Background: a pool cleaner draws water from the floor into a round throat. A pad round the throat carries the head and meters the inflow. Heights are from the floor, radii from the throat's centre, in mm.

- It fits a spigot of radius 24.3 and bore radius 22, which reaches down from a plate at 12.5 to an end face at 7.6.
- The spigot has four barbs, 5 wide, out to radius 25.0. Their upper faces are at 9.6.
- It goes on and off by hand.
- It passes 1.2 L/s with a loss of about 0.05 bar at most when new, and still passes water after 2 mm of wear.
- Suction presses it down with up to 46 N (0.3 bar over the throat).
- Behind it, a rudder's blade comes in to radius 40.5, and its arm to radius 28.3 above height 8.9.
- It slides on concrete and vinyl, in chlorinated water.
- Yearly need: 40,000.

Wear and a stretch fit both point to TPU, injection moulded and parted just above the channels.

Eight radial channels, 5.6 mm high and 13 to 14 mm wide, give about 600 mm². At 1.2 L/s the water enters at 2.0 m/s, and ½ρv² is 0.02 bar, or some 0.03 bar with entry losses. The treads between them can wear by 2.6 mm and leave channels 3 mm high.

The pad is 74 mm across, clear of the rudder's blade. Above 7.6 mm only a narrow collar remains, out to radius 27.2, so the rudder's arm passes behind it. Inside the collar a lip of radius 23.85 snaps over the barbs, stretched by 5 % on the way and by 2 % once seated.

Blind holes from above core out the thick treads. They stop 4.2 mm above the floor, so a fully worn tread is still closed.

The model, in CadQuery:

```python
"""Footpad. Stretched over the spigot's barbs. Its treads may wear by 2.6 mm, which leaves 3 mm of the channels."""

import math
import cadquery as cq

WALL = 2.5
SHEET = 3
ROOT_Z = 18
PLATE_Z = ROOT_Z - SHEET - WALL  # underside of the plate that bears the spigot
THROAT_R = 22
PAD_R, PAD_H, PAD_CHANNELS, CHANNEL_W, CHANNEL_H = 37, 7.6, 8, 13, 5.6
PAD_SEAT_R = 24.3
PAD_BARB = 0.7

lip, groove, top = PAD_SEAT_R - 0.45, PAD_SEAT_R + PAD_BARB + 0.15, PLATE_Z - 0.3

pad = (
    cq.Workplane("XZ")
    .moveTo(THROAT_R + 1, 0)
    .lineTo(PAD_R - 1.5, 0)
    .tangentArcPoint((PAD_R, 1.5), relative=False)
    .lineTo(PAD_R, PAD_H - 0.8)
    .tangentArcPoint((PAD_R - 0.8, PAD_H), relative=False)
    .lineTo(groove + 2, PAD_H)
    .lineTo(groove + 1.7, top)
    .lineTo(lip + 0.6, top)
    .lineTo(lip, top - 0.8)
    .lineTo(lip, PAD_H + 2.3)
    .lineTo(groove, PAD_H + 2.05)
    .lineTo(groove, PAD_H)
    .lineTo(THROAT_R + 1, PAD_H)
    .close()
    .revolve(360, (0, 0, 0), (0, 1, 0))
)

channel = (
    cq.Workplane("YZ", origin=(15, 0, 0))
    .polyline([
        (-CHANNEL_W / 2 - 0.5, -1),
        (CHANNEL_W / 2 + 0.5, -1),
        (CHANNEL_W / 2, CHANNEL_H),
        (-CHANNEL_W / 2, CHANNEL_H),
    ])
    .close()
    .extrude(30)
    .edges("|X and >Z")
    .fillet(1)
)
for k in range(PAD_CHANNELS):
    pad = pad.cut(channel.rotate((0, 0, 0), (0, 0, 1), (k + 0.5) * 360 / PAD_CHANNELS))

# cores out the treads
core_z = CHANNEL_H - 1.4
core_h = PAD_H + 1 - core_z
core = cq.Solid.makeCone(
    2.9 - core_h * math.tan(math.radians(3)), 2.9, core_h, cq.Vector(0, 0, core_z)
)
cores = (
    cq.Workplane("XY")
    .polarArray(PAD_R - 5.2, 0, 360, PAD_CHANNELS)
    .eachpoint(lambda loc: core.moved(loc))
)
pad = pad.cut(cores)

result = pad
```
